Five indicator lamps sit deep inside a drone controller, and their light has to reach the user separately. The lamps stand in a row at 2.9 mm pitch on a board 17 mm below the outer face, and at least 1.2 mm above the board must stay free for them; the face is 1.6 mm thick and has a 1.2 mm hole over each lamp. An antenna stuck under the face begins 2.4 mm to one side of the row. The part carries no load but must stay put when the controller is dropped, and 100,000 are needed a year.

One clear part is easier to place than five loose ones, so I join five rods by a flange and mould them together in PC, which is transparent and tough.

Each rod is 1.7 mm thick and ends 1.3 mm above the board. At 2.9 mm pitch that leaves 1.2 mm of air between neighbours, which keeps most of the light in its own rod; a little can cross in the flange.

The flange is 14.6 × 2.8 × 1.2 mm and is glued under the face. Its half width of 1.4 mm stays clear of the antenna. Above it, pins of 1.06 mm enter the holes and locate the part, ending 0.3 mm below the surface so that fingers do not push on them. The mould parts through the rods' axes, so the long rods need no draft.

The part in build123d (millimetres):

```python
"""Light guide. Five rods carry the lamps' light to the holes in the face"""

import math
from build123d import *

CASE_WALL = 1.6
STICK_PIVOT = -9.5
STICK_RISE = 7.5
LAMP_PITCH = 2.9
LAMP_D = 1.2
LAMPS = 5
PIPE_D, PIPE_GAP, PIPE_FLANGE = 1.7, 1.3, (14.6, 2.8, 1.2)  # the light guide's rods, how far over the board they end, and the flange that joins them
CONTROL_Z = STICK_PIVOT - STICK_RISE


def tan(degrees):
    return math.tan(math.radians(degrees))


def outline(corners):
    """A face through corners (x, y), rounded where a corner is (x, y, radius)."""
    points = [Vector(*c[:2]) for c in corners]
    if sum(a.cross(b).Z for a, b in zip(points, points[1:] + points[:1])) < 0:
        return outline(corners[::-1])
    turns = []
    for k, corner in enumerate(corners):
        at, radius = points[k], corner[2] if len(corner) > 2 else 0
        back, on = (points[k - 1] - at).normalized(), (points[(k + 1) % len(points)] - at).normalized()
        half = math.radians(back.get_angle(on)) / 2
        reach = radius / math.tan(half)
        turns.append((at + back * reach, at + (back + on).normalized() * (radius / math.sin(half) - radius), at + on * reach) if radius else (at,))
    edges = []
    for turn, following in zip(turns, turns[1:] + turns[:1]):
        if len(turn) > 1:
            edges.append(Edge.make_three_point_arc(*turn))
        if (following[0] - turn[-1]).length > 1e-6:
            edges.append(Edge.make_line(turn[-1], following[0]))
    return Face(Wire(edges))


def inset(corners, by):
    """The same outline, so much smaller all round."""
    points = [Vector(*c[:2]) for c in corners]
    way = 1 if sum(a.cross(b).Z for a, b in zip(points, points[1:] + points[:1])) > 0 else -1
    moved = []
    for k, corner in enumerate(corners):
        a, b = (points[k] - points[k - 1]).normalized(), (points[(k + 1) % len(points)] - points[k]).normalized()
        at = points[k] + Vector(-a.Y - b.Y, a.X + b.X) * (way * by / (1 + a.dot(b)))
        radius = max(corner[2] - math.copysign(1, way * a.cross(b).Z) * by, 0.2) if len(corner) > 2 and corner[2] else 0
        moved.append((at.X, at.Y, radius))
    return moved


def box(x0, x1, y0, y1, r=0):
    return [(x0, y0, r), (x1, y0, r), (x1, y1, r), (x0, y1, r)]


def centred(x, y, w, h, r=0):
    return box(x - w / 2, x + w / 2, y - h / 2, y + h / 2, r)


def slab(corners, z0, z1, draft=0, plane=Plane.XY):
    """An outline at z0, drawn to z1; with draft it narrows on the way."""
    start = Pos(0, 0, z0) * outline(corners)
    if not draft:
        return plane * Solid.extrude(start, (0, 0, z1 - z0))
    end = Pos(0, 0, z1) * outline(inset(corners, abs(z1 - z0) * tan(draft)))
    return plane * Solid.make_loft([start.outer_wire(), end.outer_wire()], ruled=True)


def turned(corners, x=0, y=0, start=0, arc=360):
    """A section (radius, z) revolved about the upright through x, y."""
    return Pos(x, y) * Rot(0, 0, start) * Solid.revolve(Plane.XZ * outline(corners), arc, Axis.Z)


def post(x, y, z0, z1, d, draft=0):
    """A round boss or pin of diameter d at z0; with draft it thickens toward z1."""
    return turned([(0, z0), (d / 2, z0), (d / 2 + abs(z1 - z0) * tan(draft), z1), (0, z1)], x, y)


length, width, thickness = PIPE_FLANGE
with BuildPart() as guide:
    add(slab(centred(0, 0, length, width), -CASE_WALL - thickness, -CASE_WALL))
    with GridLocations(LAMP_PITCH, 0, LAMPS, 1):
        add(post(0, 0, CONTROL_Z + PIPE_GAP, -CASE_WALL - thickness, PIPE_D))
        add(turned([(0, -CASE_WALL), (LAMP_D / 2 - 0.07, -CASE_WALL), (LAMP_D / 2 - 0.07, -0.6), (LAMP_D / 2 - 0.2, -0.3), (0, -0.3)]))

result = guide.part
```
